A keyed gear must be held against the shoulder of a 24 mm motor shaft. The gear's hub stands 1 beyond the shaft's end. Its bore opens to 25 at the chamfer, its keyway reaches 15.3 from the axis, and the smallest gear has a tooth root 39 across. An M8 screw in the shaft's centre thread, with a 14 mm head, pulls with 15 kN. This part carries that pull from the screw's head to the hub. It runs in grease or under a table, on a shaft that reverses often. The table's underside passes 11 above the hub's end, and the screw's head is 4.4 high. Two per machine make 200 a year.

The disc has to bridge the bore, because the shaft ends 1 below the hub; only so does the screw clamp the gear and not the shaft. It is 31 across, which covers the keyway but for its corners and leaves a 3 mm ring of contact outside the chamfer, well inside the tooth root.

Bridging means bending. The pull acts about 8.25 inside its support, so 15,000 × 8.25/2π = 19,700 N mm falls on a section 11 wide and 6 thick, of 66 mm³: 300 MPa. Mild steel would yield at that, so I use 42CrMo4. A thicker disc of mild steel won't fit: it would need 6.8 just to stay at its yield point of 235 MPa, and the table leaves 6.6 under the screw's head. At 6 thick, the head clears the table by 0.6. At 4 thick the stress would be more than double.

It is turned from bar and parted off, with a 9 mm hole for the M8 screw and a 0.5 chamfer on the outer edge.

The model, in CadQuery:

```python
"""End disc M8."""

import cadquery as cq

CLEARANCE = {3: 3.4, 4: 4.5, 5: 5.5, 6: 6.6, 8: 9, 10: 11, 12: 13.5, 16: 18}
END_DISC = {4: (16, 3), 5: (21, 4), 8: (31, 6)}


def end_disc(screw):
    """Thick enough to carry the screw's preload across the hub's bore."""
    d, thickness = END_DISC[screw]
    return (
        cq.Workplane("XY")
        .circle(d / 2)
        .circle(CLEARANCE[screw] / 2)
        .extrude(thickness)
        .faces(">Z")
        .edges(cq.selectors.RadiusNthSelector(-1))
        .chamfer(0.5)
    )


result = end_disc(8)
```
